This part closes a robot's shoulder reducer and carries its motor. Datum: the outer face of the reducer's case flange, heights outward.

**Reducer:** flange 325 mm across, sixteen M12 holes on 304 mm. Their screws pass through your part and clamp it and the case to the turret; the joint carries 7,800 N m at peak. A 260 mm spigot with an O-ring stands 17 mm high. Inside, screw heads turn within 218 mm diameter, up to 24 mm. The input gear is 50 mm across and ends at 55 mm; its bore's bottom lies at −20 mm.

**Motor:** 24 kg, 180 mm square flange, spigot 114.3 mm, four M12 on 200 mm, screws reaching 17 mm in. Its shaft is 79 mm long, with a shoulder 4.5 mm from the flange.

The room inside holds grease, which must be renewed with the motor in place. 300 a year.

The sixteen screws settle the material. Friction needs 7,800 / 0.152 / 0.15 / 16 = 21 kN from each, so I tighten to 40 kN. Under an M12 head that presses with 360 MPa, too much for cast aluminium but not for ductile iron. It is sand-cast and turned in two chuckings.

The motor's shaft settles the height. At 60 mm its end stays 1 mm off the bottom of the gear's bore, and its shoulder 0.5 mm off the gear.

The flange is 15 mm thick. Above it the body is 282 mm across, 2 mm clear of the screw heads, and narrows to 250 mm at the motor. Inside, a 260 mm bore, 19 mm deep, takes the spigot. Two cones then close in over the turning screw heads to the 114.3 mm motor seat.

The motor's threads are blind, so no grease escapes along them. Two M10 ports, 105 mm from the axis, lie just outside the motor's flange.

CAD program (OpenSCAD, mm):

```openscad
// J2 cover.

$fn = 96;
eps = 0.01;

PITCH = [[10, 1.5], [12, 1.75]];
TAP_DRILL = [[10, 8.5], [12, 10.2]];
CLEARANCE = 13.5;  // M12
SHOULDER_FLANGE_T = 15;
J2_COVER_H = 60;
top_d = 250;
edge = 1;  // chamfer on the square outer corners

// The motor
flange = 180;
spigot = 114.3;
servo_bolt_m = 12;
servo_bolt_length = 35;
servo_bolt_grip = 18;
servo_bolt_circle = 200;

// The reducer's case bolts
case_bolt_count = 16;
case_bolt_circle = 304;

module circle_of(count, d, start = 0) {
    for (k = [0 : count - 1])
        rotate([0, 0, start + k * 360 / count])
            translate([d / 2, 0, 0])
                children();
}

function drill_point(d) = d / 2 / tan(59);

// A drilled hole, down from z = 0; the depth is to the full diameter.
module drilled(d, depth) {
    rotate_extrude()
        polygon([
            [0, eps], [0, -depth - drill_point(d)],
            [d / 2, -depth], [d / 2, eps]
        ]);
}

// A tapped hole at its nominal diameter, with the pilot hole under it.
module tapped(m, depth) {
    d = lookup(m, TAP_DRILL);
    pilot_depth = depth + 2 * lookup(m, PITCH);
    rotate_extrude()
        polygon([
            [0, eps], [0, -pilot_depth - drill_point(d)],
            [d / 2, -pilot_depth], [d / 2, -depth],
            [m / 2, -depth], [m / 2, eps]
        ]);
}

// It closes a shoulder reducer and carries its motor.
module motor_cover(height) {
    // corners (diameter, z)
    outside = [
        [325 - 2 * edge, 0], [325, edge],
        [325, SHOULDER_FLANGE_T - edge], [325 - 2 * edge, SHOULDER_FLANGE_T],
        [282, SHOULDER_FLANGE_T], [282, SHOULDER_FLANGE_T + 14],
        [top_d, height]
    ];
    inside = [
        [spigot + 2 * edge, height], [spigot, height - edge],
        [spigot, 32 + edge], [spigot + 2 * edge, 32],
        [170, 32], [226, 26], [240, 19], [260, 19],
        [260, edge], [260 + 2 * edge, 0]
    ];
    rotate_extrude($fn = 360)
        polygon([for (p = concat(outside, inside)) [p[0] / 2, p[1]]]);
}

// The motor's holes are blind, so that no grease passes them.
module motor_cover_cuts(height) {
    // Clearance holes, drilled from the face that the heads bear on.
    translate([0, 0, SHOULDER_FLANGE_T])
        circle_of(case_bolt_count, case_bolt_circle, 11.25)
            drilled(CLEARANCE, SHOULDER_FLANGE_T + 1);

    translate([0, 0, height]) {
        circle_of(4, servo_bolt_circle, 45)
            tapped(servo_bolt_m,
                   ceil(servo_bolt_length - servo_bolt_grip + 2.2 * lookup(servo_bolt_m, PITCH)));

        // grease ports
        circle_of(2, flange + 30)
            tapped(10, height - 23);
    }
}

difference() {
    motor_cover(J2_COVER_H);
    motor_cover_cuts(J2_COVER_H);
}
```
